A pipe-rail robot hangs each end of its roller axles under the frame in one of these. The datum is the axle's axis and the bearing's inner face; "out" points away from the robot's middle.

- Bearing: self-aligning, 47 mm outside, 18 mm wide, inner ring 28 mm over its shoulder. It enters from the inner side and must not move outwards.
- The axle's journal is then pressed into the inner ring, with the tool supporting that ring from outside.
- Frame pad above: underside 39 mm over the axis, with two M8 threads 94 mm apart along the robot, 8.4 mm out.
- A turning roller flange, 144 mm in diameter, ends 9.6 mm inwards. A skirt stands 39 mm out.
- Loads: 1,130 N up; up to 1,530 N along the robot from the chain.
- 5 to 40 °C, humid.
- Quantity: 120 a year.

A bored block with two ears answers this. I mill it from 6061-T6 flat bar and fine-bore the seat. A casting would need a pattern, and would still need the boring.

The seat is 46.98 mm, 0.02 mm under the ring. From 20 to 40 °C aluminium outgrows steel by 12 × 10⁻⁶ × 47 × 20 = 0.011 mm, so a ring of full size still grips. But an N7 seat may reach 46.992 mm, and the smallest ring is 46.989 mm: that pair has 0.003 mm of play at 20 °C and 0.014 mm at 40 °C. This does no harm, since the load on the outer ring doesn't turn with the axle. An H7 seat, usual for such a load, allows up to 0.036 mm. A 5.4 mm lip stops the bearing outwards. Its 41 mm bore lets the press tool through to the inner ring.

The block is 30 mm thick and starts 3 mm clear of the roller. Its bolts then fall in the middle of that thickness, almost over the bearing's centre.

The upward load presses the block against its pad. The chain's pull tips it: 1,530 N × 39 / 94 is 635 N on one bolt, 14 mm from the body. In a 12 mm ear that is about 12 MPa. The ears run into the body with a 7 mm radius.

CAD program (FreeCAD, mm):

```python
"""Bearing block. From the axle's axis on the block's inner face, 6.6 mm inwards of the bearing's; y is up, z points out."""

import FreeCAD as App
import Part
from FreeCAD import Vector

CLEAR = {3: 3.4, 4: 4.5, 5: 5.5, 6: 6.6, 8: 9, 10: 10.5}  # clearance holes
PAD_Z = 128  # underside of the axle pads
PIPE_D = 51
TREAD_D = 80
RAIL_LIFT = 2  # pipes that lie on the aisle raise the castors off it by this
AXLE_Z = PIPE_D - RAIL_LIFT + TREAD_D / 2
ROLLER_X = 212
ROLLER_L = 128
SPACER_L = 9
ROLLER_PLAY = 0.6
AXLE_BEARING_D = 47
AXLE_BEARING_W = 18
BLOCK_LIP = 41
SEAT_GRIP = 0.02  # N7 seats in aluminium
BLOCK_X, BLOCK_T, BLOCK_W, BLOCK_DROP = 343, 30, 66, 28
BLOCK_EARS, BLOCK_EAR_T, BLOCK_BOLTS = 114, 12, 94
AXLE_BEARING_X = ROLLER_X + ROLLER_L + ROLLER_PLAY + SPACER_L


def upright_edges(shape, points):
    """The block's edges along z through the given (x, y) points."""
    centres = [Vector(x, y, BLOCK_T / 2) for x, y in points]
    return [e for e in shape.Edges if any(e.CenterOfMass.distanceToPoint(c) < 0.001 for c in centres)]


BLOCK_SEAT = AXLE_BEARING_X + AXLE_BEARING_W - BLOCK_X
BLOCK_HOLES = [(BLOCK_T / 2, x) for x in (-BLOCK_BOLTS / 2, BLOCK_BOLTS / 2)]

top = PAD_Z - AXLE_Z
body = Part.makeBox(BLOCK_W, top + BLOCK_DROP, BLOCK_T, Vector(-BLOCK_W / 2, -BLOCK_DROP, 0))
ears = Part.makeBox(BLOCK_EARS, BLOCK_EAR_T, BLOCK_T, Vector(-BLOCK_EARS / 2, top - BLOCK_EAR_T, 0))
block = body.fuse(ears).removeSplitter()
block = block.makeFillet(7, upright_edges(block, [(x, top - BLOCK_EAR_T) for x in (-BLOCK_W / 2, BLOCK_W / 2)]))
block = block.makeFillet(3, upright_edges(block, [(x, -BLOCK_DROP) for x in (-BLOCK_W / 2, BLOCK_W / 2)]))

seat, lip = (AXLE_BEARING_D - SEAT_GRIP) / 2, BLOCK_LIP / 2
block = block.cut(Part.makeCone(seat + 0.5, seat, 0.5))
block = block.cut(Part.makeCylinder(seat, BLOCK_SEAT - 0.5, Vector(0, 0, 0.5)))
block = block.cut(Part.makeCylinder(lip, BLOCK_T - BLOCK_SEAT, Vector(0, 0, BLOCK_SEAT)))
for z, x in BLOCK_HOLES:
    block = block.cut(Part.makeCylinder(CLEAR[8] / 2, BLOCK_EAR_T, Vector(x, top, z), Vector(0, -1, 0)))

result = block
Part.show(result)
```
